A metering cartridge sits in the bore of a pipette's handle. This part closes the bore below it, keeps it in place while the tip row is off, and ends the blow-out stroke. Heights count from the handle's lower end.

- Handle: M24 × 1 internal thread from 1.5 to 13.5 mm.
- Cartridge: its end, a ring of 20 to 22.6 mm diameter, is clamped at 12.5 mm. A calibration sleeve inside it, 13.3 to 20 mm, must stop at the same height.
- Blow-out seat: a tube, 5.2 mm inside and 8.4 mm outside, must land at 10.5 mm.
- Its spring, 11 mm outside, stands at 10.5 mm and pushes with up to 19 N.
- A hexagonal rod, 4.6 mm over corners, slides through and projects below.
- The coupler ends at 8 mm and must not touch.
- Rough handling: 50 N down through the seat.
- Tightened to 0.25 N·m from below; removable.
- Steam at 121 °C.
- 10,000 a year.

Three heights matter here: the cartridge's end, the second stop and the coupler below. A threaded disc 4 mm thick, from 8.5 to 12.5 mm, serves all three and stays 0.5 mm clear of the coupler.

Its flat upper face clamps the cartridge and stops the calibration sleeve. A pocket 11.5 mm wide and 2 mm deep centres the spring, and its floor, at 10.5 mm, is the second stop. The floor is 2 mm thick. Taken as a free ring under 50 N, it bends at 50 × 2.35 / (2π) / (2.6 × ln(5.75 / 2.6) × 2² / 6) = 14 MPa at the hole's edge.

The rod passes through a 5.2 mm hole, with 0.3 mm to spare at each corner. Since it fills the centre, a screwdriver slot is no use. Six 2.6 mm holes on a 16.8 mm circle, narrowed by draft to 2.5 mm at the underside, take a pin spanner instead, and leave 1.3 mm of wall to the pocket.

The part is moulded in glass-filled PPS, which stays stiff in the autoclave under the spring's constant load. Two slides form the outside thread.

The model, in build123d:

```python
"""Cartridge retainer. Keeps the cartridge in the handle when the tip row is off. The floor of its spring pocket is the second stop.
Its origin lies at its underside, 8.5 mm above the handle's lower end."""

from math import cos, radians, tan
from build123d import *

CUT = Mode.SUBTRACT
DRAFT = 0.6
HANDLE_Z = 128.5
COUPLER_THREAD = 24
SHELF = 100.5
SHELF_T = 2.5
BUTTON_Z = 123
ROD_HOLE = 5.2
ROD_Z = 5
RETAINER_Z = 8.5
SECOND_STOP = 10.5
CARTRIDGE_Z = 12.5
FIRST_STOP = 26
SEAT_T = 2
COUNTER_Z = 40.5
RING_PITCH = 10
TENTHS_Z, TENTHS_H = COUNTER_Z + 2 * RING_PITCH + 0.2, 11.3
DETENT_D = 2.5
DETENT_L = 7.5
DETENT_TOP = 88
NOTCH_W = 2
NOTCH_ANGLE = 40
NOTCH_Z = TENTHS_H - NOTCH_W / 2 * tan(radians(NOTCH_ANGLE))
DETENT_Z = TENTHS_Z + NOTCH_Z + DETENT_D / 2 * (1 / cos(radians(NOTCH_ANGLE)) - 1)
PLATE_TOP = 124.3
FRAME_Z = 36.5
RAIL = 2
MID_RAIL, TOP_RAIL, FRAME_TOP = 48, 86, 106
CONE_FLANGE = 1.5
SEAL_PLATE_Z = 53.2
SEAL_PLATE_T = 0.8
STIRRUP_Z = 57.6
BUSH_FLANGE = (15.8, 1.2)
PUSHROD_HEAD = (8, 2)
RETURN_Z = TOP_RAIL + RAIL + BUSH_FLANGE[1]
SPRINGS = {  # wire, outside, active coils, free length, fitted length
    "Return spring": (0.7, 8.4, 27, 80, HANDLE_Z + ROD_Z - PUSHROD_HEAD[1] - RETURN_Z),
    "Blow-out spring": (1, 11, 4.5, 20.5, FIRST_STOP - SEAT_T - SECOND_STOP),
    "Detent spring": (0.3, 2.4, 11, 12.2, DETENT_TOP - DETENT_Z - DETENT_L),
    "Button spring": (0.5, 6.2, 8, 24, BUTTON_Z - SHELF - SHELF_T),
    "Casing spring": (1.2, 24.9, 2.5, 22, PLATE_TOP - RAIL - FRAME_TOP),
    "Cone spring": (0.6, 7.4, 3, 9.8, MID_RAIL - FRAME_Z - RAIL - CONE_FLANGE),
    "Seal spring": (0.3, 3.8, 3.5, 6.4, STIRRUP_Z - SEAL_PLATE_Z - SEAL_PLATE_T),
}


def lean(length, taper=DRAFT):
    """What a drafted wall moves in over this length."""
    return abs(length) * tan(radians(taper))


def boss(d, z0, z1, mode=Mode.ADD, at=(0, 0), plane=Plane.XY, taper=DRAFT):
    """A round boss or hole in the part being built: d across at z0, narrowing toward z1."""
    base = Plane(plane.from_local_coords((*at, z0)), plane.x_dir, plane.z_dir * (1 if z1 > z0 else -1))
    length = abs(z1 - z0)
    add(Solid.make_cone(d / 2, d / 2 - lean(length, taper), length, base) if taper else Solid.make_cylinder(d / 2, length, base), mode=mode)


top = CARTRIDGE_Z - RETAINER_Z
with BuildPart() as part:
    boss(COUPLER_THREAD, 0, top, taper=0)
    boss(SPRINGS["Blow-out spring"][1] + 0.5, top, SECOND_STOP - RETAINER_Z, CUT)
    boss(ROD_HOLE, 0, top, CUT, taper=0)
    with PolarLocations(8.4, 6):  # holes for a pin spanner
        boss(2.6, top, 0, CUT)

result = part.part
```
